An optional attachment of a therapy machine is worked by a steel coupling rod, which slides slowly to and fro through a fixed steel eye. The rod must not rub on the eye's plated bore.
- Rod: 6 mm in diameter, up to 2° out of line with the eye.
- Eye: bore 12 mm, length 10 mm, with an M3 cross thread at mid-length.
- Nothing may stand out of the eye's ends.
- No lubricant, since the machine stands on a bed; it is wiped with disinfectant.
- The hire company's workshop must be able to renew the worn piece.
- 400 a year.

Acetal slides dry on steel and is turned and drilled from rod in one chucking. The bush is a plain ring as long as the eye, 10 mm, so it ends flush.

Its bore is 6.5 mm. Half a millimetre of play over 10 mm lets the rod lean by nearly 3°, where a close fit would bind at the 2° expected. The outside is 11.96 mm, an easy push into the 12 mm eye, and a set screw in the cross thread holds it. A worn bush is pushed out by hand once that screw is loose. The wall of 2.7 mm gives the screw enough to press on, and 0.5 mm chamfers lead either end in.

The part in FreeCAD (millimetres):

```python
"""Guide bush."""

import FreeCAD as App
import Part
from FreeCAD import Vector

EYE_L = 10
EYE_BORE = 12
ROD_D = 6


def turned(points):
    """Revolves a half section of (radius, z) points."""
    outline = [Vector(r, 0, z) for r, z in points]
    face = Part.Face(Part.makePolygon(outline + outline[:1]))
    return face.revolve(Vector(0, 0, 0), Vector(0, 0, 1), 360)


def ring_section(inner, outer, length, edge=0.5):
    return [(inner / 2, 0), (outer / 2 - edge, 0), (outer / 2, edge), (outer / 2, length - edge), (outer / 2 - edge, length), (inner / 2, length)]


bush = turned(ring_section(ROD_D + 0.5, EYE_BORE - 0.04, EYE_L))

result = bush
Part.show(result)
```
